- Function: the lower leg bar of a walking exoskeleton, which joins the knee unit to the ankle and sets the shank's length.
- Datum: ankle pivot; heights are upward from it, on the bar's centre line.
- Knee unit, outside the bar: two M8 countersunk screws 40 mm apart, put in from the wearer's side. They lie at heights 150 and 190 in the nominal setting. The unit must move from 50 mm lower to 80 mm higher, in steps of 10. Its guide groove is 48.5 wide and closed at the top, at height 334 in the nominal setting; the bar must stay below that end in every setting.
- Ankle joint, on the wearer's side: M8 countersunk screws from outside, at heights 26 and 60.
- Calf shell, on the wearer's side: M5 screws at heights 88 and 145, 17 mm in front of the centre line on both legs.
- Loads: 125 N m in the bar's plane; 1.2 kN of weight acting 68 mm inboard of the bar.
- Screw heads must not touch the shell.
- 200 a year, for both legs.

The weight bends the bar sideways with 1.2 × 68 = 82 N m. I laser cut it from 12 mm plate of 7075-T6, 48 wide to run in the groove. The weakest section crosses the slot and two shell threads; it sees about 170 MPa from the weight and 40 from the knee torque, so 210 at its worst edge, of 500 at yield.

The knee torque puts 125 / 0.04 = 3.1 kN on each clamp screw. Friction would need more preload than an M8 gives. So 18 conical seats, 10 mm apart, are milled along a 9 mm slot, and the screw heads lock into them. A recess 22 wide and 3 deep sinks the heads below the surface.

Threads for the calf shell lie on both sides of the centre line, so one part fits either leg. The lower end narrows to 30 mm and stops 12 mm above the pivot.

CAD program (build123d, mm):

```python
"""Shank slide.

x runs down the bar from the knee's axis in the nominal setting, so the ankle pivot lies at x = 395; z = 0 is the wearer's side.
ANKLE_SCREWS gives heights over the pivot, SHELL_SCREWS over the sole, 90 lower.
"""

from build123d import *

SHANK, SHANK_LIMITS = 485, (435, 565)  # knee to sole
ANKLE_Z = 90  # over the footplate's underside
SHANK_TRAVEL = [limit - SHANK for limit in SHANK_LIMITS]
CLEARANCE = {2.5: 2.9, 3: 3.4, 4: 4.5, 5: 5.5, 6: 6.6, 8: 9}  # ISO 273
SINK = 2.24  # ISO 10642 head over thread diameter
CLAMP_SCREWS = [(205, 0), (245, 0)]
PLATE = 12
SLIDE_W, SLIDE_END, SLOT_RECESS = 48, 14, (22, 3)
INDEX_PITCH = 10
SHANK_TIP, SHANK_TIP_W, SHANK_TAPER = 12, 30, 50  # the slide ends above the ankle's pivot
SHELL_SCREWS = [(-17, 178), (-17, 235)]
ANKLE_SCREWS = [(0, 26), (0, 60)]
TOP = (Align.CENTER, Align.CENTER, Align.MAX)
FLIP = Rot(180, 0, 0)


def spots(points, z=0, under=False):
    """Places on a face at height z, their z pointing out of it."""
    return [Pos(x, y, z) * (FLIP if under else Pos()) for x, y in points]


def drill(places, d, depth):
    with Locations(*places):
        Cylinder(d / 2, depth, align=TOP, mode=Mode.SUBTRACT)


def sink(places, d):
    with Locations(*places):
        Cone(1, d / 2, d / 2 - 1, align=TOP, mode=Mode.SUBTRACT)


def countersunk(places, m, depth):
    drill(places, CLEARANCE[m], depth)
    sink(places, SINK * m)


def slot_ends(travel):
    """The slot's ends meet the clamp screws at the longest and the shortest setting."""
    play = (CLEARANCE[8] - 8) / 2
    return CLAMP_SCREWS[0][0] - travel[1] + play, CLAMP_SCREWS[1][0] - travel[0] - play


def index_seats(travel):
    xs = range(CLAMP_SCREWS[0][0] - travel[1], CLAMP_SCREWS[1][0] - travel[0] + 1, INDEX_PITCH)
    return spots([(x, 0) for x in xs], SLOT_RECESS[1], under=True)


def setting_slot(travel):
    """Both countersunk clamp screws sit in conical seats, which hold the length and the joint's torque by their form: 3.1 kN a screw at 125 N m."""
    top, bottom = slot_ends(travel)
    for width, depth in ((CLEARANCE[8], PLATE), SLOT_RECESS):
        with BuildSketch(mode=Mode.PRIVATE) as slot:
            with Locations(((top + bottom) / 2, 0)):
                SlotCenterToCenter(bottom - top, width)
        extrude(slot.sketch, depth, mode=Mode.SUBTRACT)
    sink(index_seats(travel), SINK * 8)


SLIDE_ANKLE_HOLES = [(SHANK - ANKLE_Z - z, y) for y, z in ANKLE_SCREWS]
SLIDE_SHELL_HOLES = sorted({(SHANK - z, k * y) for y, z in SHELL_SCREWS for k in (-1, 1)})


def shank_slide_blank():
    top, tip = slot_ends(SHANK_TRAVEL)[0] - SLIDE_END, SHANK - ANKLE_Z - SHANK_TIP
    edge = [(top, -SLIDE_W / 2), (tip - SHANK_TAPER, -SLIDE_W / 2), (tip, -SHANK_TIP_W / 2)]
    with BuildSketch() as s:
        Polygon(*edge, *((x, -y) for x, y in edge[::-1]), align=None)
        fillet(s.vertices(), 8)
    return s.sketch, PLATE


with BuildPart() as p:
    extrude(*shank_slide_blank())
    setting_slot(SHANK_TRAVEL)
    countersunk(spots(SLIDE_ANKLE_HOLES, PLATE), 8, PLATE)
    drill(spots(SLIDE_SHELL_HOLES, PLATE), 5, PLATE)

result = p.part
```
